This shell holds a below-knee stump. Each of the 60 a year fits one cast, and it must come off its shank again.

Datum: the foot bolt's axis at the ankle face, z up.
- Stump: leans 5° forward and 4° outward. Its end is 188 mm up, and the kneecap's tendon 369 up and 79 ahead. Its foam liner is 5 mm thick, 10 at the end.
- Shank: an upright oval cup, 50 x 80 mm, floor 153 up. Round it the top, 68 x 98, is 163 up and 7° lower toward the rear. Resin fairs the joint, with a parting film between it and the socket.
- Two M8 rods, 24 mm ahead and behind, end 174 up. Their nuts pull 3.75 kN each, through three nested disc springs on 24 mm washers; the springs follow the nylon's creep. Soft rubber, poured in level with the socket's floor, covers the nuts and keeps sweat from steel and wood.
- Cuff studs: 9.5 mm feet, M4 countersunk screws from inside, one each side, 23 to 26 mm above the tendon. Each pulls 150 N upward.

Loads: 1,200 N down, carried by tendon and shin flanks, and 270 N forward at the tendon. The knee bends to 90°. Sweat.

Every socket differs, so it is sintered in PA12 straight from the cast's shape, with no mould. The trial's angles are built in: an upright spigot, 0.3 mm smaller all round than the cup, sets them without a jig. Glue holds poorly on nylon, so the nuts do the holding. They sit in 25 mm wells over 8 mm of nylon, which sees about 10 MPa. The rods pass through 9 mm holes.

The wall is 4 mm at the brim and thickens toward the end, where the bending is greatest. Inside, a bar stands in 5 mm under the kneecap and the shin's flank is pressed in. The crest of the shin gets room. The rear brim is lower than the tendon and flares for the hamstrings, so the knee can fold.

The studs sit in seats 0.3 mm deep, with the inner side's screw sunk 0.5 mm below the inner face. On the outer side the flank of the hamstring flare thins the wall to 3.5 mm, and the screw's head lies flush. A 28 mm port with a rounded outer edge opens low at the front. Lacquer seals the nylon against sweat.

CAD program (build123d, mm):

```python
"""Socket, in its own frame, which leans with the stump: 5° forward and 4° outward.

Its origin is the lowest point of the cast's outside, without shoulder and spigot: 4 inward, 12 behind and 161 above the brief's datum.
The front is toward -y, the inner side toward +x; angles run from the inner side (0) over the rear (90). on_shank leads to the brief's datum.
"""

import functools
import math
from bisect import bisect
from itertools import accumulate, pairwise
from build123d import *

ankle_z = 80
shank_rows = [  # height, half width, front y, rear y
    (0, 29, -53, 48),
    (14, 29, -46, 45),
    (40, 28.5, -40, 43),
    (96, 26, -37, 39),
    (125, 26.5, -39, 40),
    (148, 30, -44, 44),
    (163, 34, -49, 49),
]
seam_h = 96
seam_tilt = 7
shank_h = 163
fillet_h, fillet_tilt, fillet_lip = 177, 3, 0.8  # the resin's upper edge on the socket: height, tilt and thickness
rod_l = 165
rod_pitch = 48
rod_h = 9
rod_clearance_d = 9
nut_seat_d = 25
nut_seat_h = 161
cup_w, cup_l, cup_floor_h = 50, 80, 153  # the oval pocket that sets the socket's height, angles and turn
spigot_play, spigot_chamfer = 0.3, 1  # the socket's spigot in it
bed_t, shoulder_insets = 1, (1.5, 5)  # the resin under the socket's shoulder, and round its lower and upper edge
socket_at, socket_flexion, socket_tilt = (4, 12, 241), 5, 4
cast_rows = [  # z, outer x, inner x, front y, rear y, fullness of the front, fullness of the rear
    (0, -4, 4, -4, 4, 2, 2),
    (1, -17, 19, -20, 25, 2, 2),
    (6, -33, 36, -40, 50, 2, 2),
    (17, -47, 48, -59, 66, 1.9, 2.1),
    (38, -56, 53, -72, 73, 1.8, 2.2),
    (72, -56, 52, -71, 73, 1.95, 2.2),
    (112, -54, 49, -68, 71, 2, 2.2),
    (152, -53, 48.5, -67, 65, 2.1, 2.3),
    (177, -52, 53, -69, 63, 2.2, 2.5),
    (207, -51, 60, -76, 71, 2.2, 2.7),
    (237, -50, 62.5, -80, 79, 2.05, 2.7),
    (292, -49, 65, -78, 82, 2.05, 2.7),
]
end_rows = [  # the lowest rows for the inside: the wall grows to a floor of 17, and leaves the liner 2 of undercut a side
    (13, -4, 4, -4, 4, 2, 2),
    (13.5, -17, 19, -20, 24, 2, 2),
    (16.5, -32, 34, -39, 47, 2, 2),
    (25, -45, 45, -56, 61, 1.9, 2.1),
    (43, -53, 50, -67, 67, 1.8, 2.2),
    (74, -54, 50.5, -66, 68, 1.95, 2.2),
    (112, -53.5, 48.5, -65.5, 68, 2, 2.2),
]
reliefs = [  # angle, half its spread, from z, to z, softness, how far it stands out
    (-90, 23, 208, 223, 6, -6),  # bar under the kneecap
    (-50, 28, 80, 156, 30, -4),  # flank of the shin bone
    (65, 30, 174, 330, 7, 19),  # flare for the inner hamstrings
    (148, 34, 185, 330, 16, 21),  # flare for the outer hamstrings
    (-135, 30, 82, 192, 30, 4.5),  # room for the shin's crest
]
brim_rows = [  # angle, z
    (-90, 248), (-60, 252), (-30, 256), (0, 257), (24, 253), (39, 242), (46, 214), (51, 189), (62, 174),
    (90, 181), (117, 187), (133, 199), (139, 223), (146, 248), (158, 262), (180, 267), (210, 265), (240, 258),
]
brim_radius = 75  # mean distance of the brim from the socket's axis
socket_wall = 4
port_d, port_at, port_round = 28, (-57, 29), 1
port_room = 26, 18, 7, 0.4  # the inside swells out to the port: half its spread, its z, the height in which it fades, and its share of the radius
stud_at = [(6, 231), (174, 236)]  # angle, z
stud_seat_d, stud_seat_depth = 10, 0.3
stud_screw_head = 8.96
stud_hole_d = 4.5
stud_screw_sunk = 0.5
BOTTOM = (Align.CENTER, Align.CENTER, Align.MIN)
TOP = (Align.CENTER, Align.CENTER, Align.MAX)


def fair(rows, knots=None):
    """The batten curve (natural cubic spline) through rows of sizes; knots default to the first column."""
    knots = knots or [row[0] for row in rows]
    gaps = [b - a for a, b in pairwise(knots)]
    bend = [[0.0] * len(rows[0]) for _ in rows]
    for _ in range(30):
        for k, (g, h) in enumerate(pairwise(gaps), 1):
            around = zip(rows[k - 1], rows[k], rows[k + 1], bend[k - 1], bend[k + 1])
            bend[k] = [(6 * ((c - b) / h - (b - a) / g) - g * p - h * q) / (2 * (g + h)) for a, b, c, p, q in around]

    def row_at(t):
        k = min(max(bisect(knots, t) - 1, 0), len(gaps) - 1)
        v = (t - knots[k]) / gaps[k]
        u = 1 - v
        ends = zip(rows[k], rows[k + 1], bend[k], bend[k + 1])
        return [u * a + v * b + ((u**3 - u) * p + (v**3 - v) * q) * gaps[k] ** 2 / 6 for a, b, p, q in ends]

    return row_at


def run(rows, column):
    """Distance along the outline that the first column and another one draw."""
    return [0, *accumulate(math.hypot(b[0] - a[0], b[column] - a[column]) for a, b in pairwise(rows))]


def steps(start, end, count):
    return [start + (end - start) * k / count for k in range(count + 1)]


def ramp(value, start, end):
    return min(max((value - start) / (end - start), 0), 1)


def oval(angle, fullness, half_x=1, half_y=1):
    """Radius of an oval at that angle; fullness 2 is an ellipse, 3 is nearer a rectangle."""
    c, s = math.cos(math.radians(angle)), math.sin(math.radians(angle))
    return (abs(c / half_x) ** fullness + abs(s / half_y) ** fullness) ** (-1 / fullness)


def polar(angle, radius):
    return radius * math.cos(math.radians(angle)), radius * math.sin(math.radians(angle))


def curve(points, closed=False):
    return Edge.make_spline([Vector(p) for p in points], periodic=closed, parameters=list(range(len(points) + closed)))


shank_at = fair(shank_rows)


def shank_tilt(h):
    """The sections turn from the ankle face to the seam, and stay parallel to it above."""
    return seam_tilt * ramp(h, 0, seam_h)


def shank_plane(h):
    _, _, y0, y1 = shank_at(h)
    return Plane((0, (y0 + y1) / 2, h), x_dir=(1, 0, 0), z_dir=(0, *polar(90 - shank_tilt(h), 1)))


def shank_halves(h):
    _, half, y0, y1 = shank_at(h)
    return half, (y1 - y0) / 2 / math.cos(math.radians(shank_tilt(h)))


def shank_section(h, proud=0):
    halves = [half + proud for half in shank_halves(h)]
    return Wire(curve([shank_plane(h).from_local_coords(polar(a, oval(a, 2, *halves))) for a in steps(90, 450, 60)[:-1]], True))


rod_places = [(0, side * rod_pitch / 2) for side in (-1, 1)]


def cup(play=0):
    """The oval pocket in the top of the shank; with play, the socket's spigot, which reaches up into the socket's floor."""
    with BuildPart() as hollow:
        with BuildSketch(Plane.XY.offset(cup_floor_h)):
            Ellipse(cup_w / 2 - play, cup_l / 2 - play)
        extrude(amount=rod_h + rod_l - cup_floor_h)
        if play:
            chamfer(hollow.faces().sort_by(Axis.Z)[0].edges(), spigot_chamfer)
    return hollow.part


cast_knots = run(cast_rows, 2)
cast_at = fair(cast_rows, cast_knots)
inside_at = fair(end_rows + cast_rows[len(end_rows):], cast_knots)
socket_place = Pos(socket_at) * Rot(socket_flexion, -socket_tilt, 0)
on_shank = Pos(Z=-ankle_z) * socket_place


def cast_row(t, depth, end_pad=0):
    """The row at t of the layer that lies depth under the socket's outside, and end_pad deeper at the bottom; the inner ones follow the thick end."""
    (z, x0, x1, y0, y1, *fullness), a, b = map(inside_at if depth > 0 else cast_at, (t, t - 0.1, t + 0.1))
    widening = sum(abs(q) - abs(p) for p, q in zip(a[1:5], b[1:5])) / 4
    inward, up = polar(math.degrees(math.atan2(widening, b[0] - a[0])), 1)
    depth += end_pad * up**2
    inward *= depth
    return z + depth * up, x0 + inward, x1 - inward, y0 + inward, y1 - inward, *fullness


def bell(angle, middle, spread):
    return math.exp(-((((angle - middle + 180) % 360 - 180) / spread) ** 2))


def cast_point(row, angle, depth=0):
    z, x0, x1, y0, y1, front, rear = row
    radius = oval(angle, rear if angle % 360 < 180 else front, (x1 - x0) / 2, (y1 - y0) / 2)
    for middle, spread, start, end, soft, out in reliefs:
        start += 0.5 * depth if out > 0 else 0
        radius += out * bell(angle, middle, spread) * (math.tanh((z - start) / soft) - math.tanh((z - end) / soft)) / 2
    if depth > 0:
        spread, start, fade, share = port_room
        radius *= 1 + share * bell(angle, port_at[0], spread) * math.exp((start - z) / fade)
    x, y = polar(angle, radius)
    return Vector((x0 + x1) / 2 + x, (y0 + y1) / 2 + y, z)


def cast_ring(row, depth=0):
    return Wire(curve([cast_point(row, angle, depth) for angle in steps(90, 450, 60)[:-1]], True))


@functools.cache
def cast_layer(depth, end_pad=0):
    """The solid within the layer at that depth."""
    return Solid.make_loft([cast_ring(cast_row(t, depth, end_pad), depth) for t in steps(0, cast_knots[-1], 54)])


def station(z):
    """Where the socket's outside is at height z."""
    low, high = 0, cast_knots[-1]
    for _ in range(40):
        t = (low + high) / 2
        low, high = (t, high) if cast_at(t)[0] < z else (low, t)
    return t


def on_socket(angle, z):
    """The plane that touches the socket's outside there."""
    point = lambda a, h: cast_point(cast_at(station(h)), a)
    around, upward = point(angle + 0.5, z) - point(angle - 0.5, z), point(angle, z + 0.5) - point(angle, z - 0.5)
    return Plane(point(angle, z), x_dir=around, z_dir=around.cross(upward))


def brim_band(depth, wall, proud=0, proud_rear=0):
    """The crowned band that trims a wall at that depth, proud of the socket's brim."""
    per_degree = math.radians(brim_radius)
    rows = [((angle + turn) * per_degree, z) for turn in (-360, 0, 360) for angle, z in brim_rows]
    knots = run(rows, 1)
    brim_at = fair(rows, knots)
    edge = []
    for t in steps(knots[len(brim_rows)], knots[2 * len(brim_rows)], 96)[:-1]:
        way = (Vector(brim_at(t + 1)) - Vector(brim_at(t - 1))).normalized()
        spot = Vector(brim_at(t))
        rear = math.exp(-(((spot.X / per_degree - 90) / 34) ** 4))
        spot += Vector(-way.Y, way.X) * (proud + (proud_rear - proud) * rear)
        edge.append(on_socket(spot.X / per_degree, spot.Y))
    rings = []
    for across in steps(-wall / 2 - 3, wall / 2 + 3, 4):
        ring = []
        for before, here, after in zip(edge[-1:] + edge, edge, edge[1:] + edge[:1]):
            outward = here.z_dir.cross(after.origin - before.origin).normalized()
            ring.append(here.origin - here.z_dir * (depth + wall / 2 + across) - outward * (0.6 * across**2 / wall))
        rings.append(Wire(curve(ring, True)))
    return Shell.make_loft(rings)


def trimmed(wall, band):
    return min(wall.split(band, keep=Keep.ALL), key=lambda part: part.bounding_box(optimal=False).min.Z)


stud_planes = [on_socket(*at).offset(-stud_seat_depth) for at in stud_at]
stud_screw_z = stud_seat_depth + stud_screw_sunk - socket_wall


def fillet_edge(inset=0):
    """The resin's upper edge, where its plane meets the socket, or a ring that far inside it."""
    plane = Plane((0, 0, fillet_h), x_dir=(1, 0, 0), z_dir=(0, *polar(90 - fillet_tilt, 1)))
    edge = []
    for angle in steps(90, 450, 60)[:-1]:
        z = ankle_z + fillet_h - socket_at[2]
        for _ in range(20):
            spot = (on_shank * Pos(cast_point(cast_row(station(z), -fillet_lip), angle))).position
            z -= plane.to_local_coords(spot).Z
        edge.append(spot - (plane.from_local_coords(polar(angle, inset)) - plane.origin))
    return Wire(curve(edge, True))


@functools.cache
def socket_outside():
    """The socket's solid outside. Under the resin it runs out into a shoulder as broad as the shank, and the spigot"""
    shoulder = Solid.make_loft([shank_section(shank_h + bed_t, -shoulder_insets[0]), fillet_edge(shoulder_insets[1])])
    with BuildPart() as outside:
        add(cast_layer(0))
        split(bisect_by=Plane(on_shank.inverse() * shank_plane(shank_h + bed_t).location), keep=Keep.TOP)
        add(on_shank.inverse() * shoulder)
        add(on_shank.inverse() * cup(spigot_play))
    return outside.part


port = on_socket(*port_at)
with BuildPart() as wall:
    add(socket_outside())
    add(cast_layer(socket_wall), mode=Mode.SUBTRACT)
with BuildPart() as socket:
    add(trimmed(wall.solid(), brim_band(0, socket_wall)))
    with Locations(port):
        Cylinder(port_d / 2, 8 * socket_wall, mode=Mode.SUBTRACT)
    bore = socket.faces(Select.LAST).filter_by(GeomType.CYLINDER)
    fillet([edge for edge in bore.edges() if edge.geom_type != GeomType.LINE and port.to_local_coords(edge @ 0.5).Z > -socket_wall], port_round)
    with Locations(*[on_shank.inverse() * Pos(x, y, nut_seat_h) for x, y in rod_places]):
        Cylinder(rod_clearance_d / 2, nut_seat_h - cup_floor_h, align=TOP, mode=Mode.SUBTRACT)
        Cylinder(nut_seat_d / 2, nut_seat_d, align=BOTTOM, mode=Mode.SUBTRACT)
    with Locations(*stud_planes):
        Cylinder(stud_seat_d / 2, socket_wall, align=BOTTOM, mode=Mode.SUBTRACT)
    with Locations(*[plane.location * Pos(Z=stud_screw_z) * Rot(X=180) for plane in stud_planes]):
        CounterSinkHole(stud_hole_d / 2, stud_screw_head / 2, 2 * socket_wall, counter_sink_angle=90)

result = socket.part
```
